This part joins a front caster to the leg of a wheeled stand that rolls under cars. Measured from the floor point below the caster's stem, a threaded bush, 20 mm across with a 32 mm flange below, stands upright on the stem's axis. The flange's top face is 134 mm up and the bush ends 8 mm higher. The leg is a level steel tube of 70 mm, its axis 80 mm up, which runs straight away from the stem and may be cut to any length or angle. The 100 mm wheel is 32 mm wide, trails by 48 mm and must swivel all round. Nothing may stand higher than 160 mm. When the stand is about to tip forward, the wheel carries 270 N. The floor is dusty and often wet. We need 4,000 a year.

The caster seat is higher than the tube, so the part has to step down without touching the wheel. I fold it once from 6 mm S235 plate, laser cut, welded and powder coated. The top lies on the bush's flange, with a 20.4 mm hole for the bush. At 57 mm from the stem the plate turns down by 60 degrees and closes the mitred tube end. That slope passes the swivelling tyre with about 3 mm to spare.

The plate is 80 mm wide and ends in a half circle, which leaves 4 to 6 mm around the cut tube for a fillet weld. The inside bend radius is 8 mm.

The highest stress is just above the tube. With the wheel trailing outward, 270 N acts 128 mm away and gives 35 Nm. On 80 x 6 mm that is about 72 MPa, well below the steel's 235 MPa.

CAD program (FreeCAD, mm):

```python
"""Front bracket.

The origin is on the stem's axis at the top face of the bush's flange,
134 mm above the floor. X points along the leg, away from the stem, and Z up.
"""

import FreeCAD as App
import Part
from FreeCAD import Vector

BUSH_D = 20
PLATE_T = 6
PLATE_R = 8
WELD_GAP = 0.2
BRACKET_W = 80
STEM_EDGE = 30
FRONT_TOP, FRONT_SLANT, FRONT_DROP = 57, 60, 106


def make_front_bracket():
    w = BRACKET_W / 2
    top = Part.makeBox(
        FRONT_TOP + STEM_EDGE, BRACKET_W, PLATE_T, Vector(-STEM_EDGE, -w, 0)
    )
    corners = [
        e
        for e in top.Edges
        if e.BoundBox.XMax < 0 and e.BoundBox.ZLength > PLATE_T / 2
    ]
    top = top.makeFillet(STEM_EDGE, corners)
    top = top.cut(Part.makeCylinder(BUSH_D / 2 + WELD_GAP, PLATE_T))

    # The bend folds down about an axis below the end of the top
    axis_pos = Vector(FRONT_TOP, 0, -PLATE_R)
    axis_dir = Vector(0, 1, 0)
    section = Part.makePolygon(
        [
            Vector(FRONT_TOP, -w, 0),
            Vector(FRONT_TOP, w, 0),
            Vector(FRONT_TOP, w, PLATE_T),
            Vector(FRONT_TOP, -w, PLATE_T),
            Vector(FRONT_TOP, -w, 0),
        ]
    )
    bend = Part.Face(section).revolve(axis_pos, axis_dir, FRONT_SLANT)

    # The slanted flange starts where the bend ends
    p1 = Vector(FRONT_TOP, -w, 0)
    p2 = Vector(FRONT_TOP + FRONT_DROP - w, -w, 0)
    p3 = Vector(FRONT_TOP + FRONT_DROP, 0, 0)
    p4 = Vector(FRONT_TOP + FRONT_DROP - w, w, 0)
    p5 = Vector(FRONT_TOP, w, 0)
    outline = Part.Wire(
        [
            Part.LineSegment(p1, p2).toShape(),
            Part.Arc(p2, p3, p4).toShape(),
            Part.LineSegment(p4, p5).toShape(),
            Part.LineSegment(p5, p1).toShape(),
        ]
    )
    front = Part.Face(outline).extrude(Vector(0, 0, PLATE_T))
    front = front.rotated(axis_pos, axis_dir, FRONT_SLANT)

    return top.multiFuse([bend, front]).removeSplitter()


result = make_front_bracket()
Part.show(result)
```
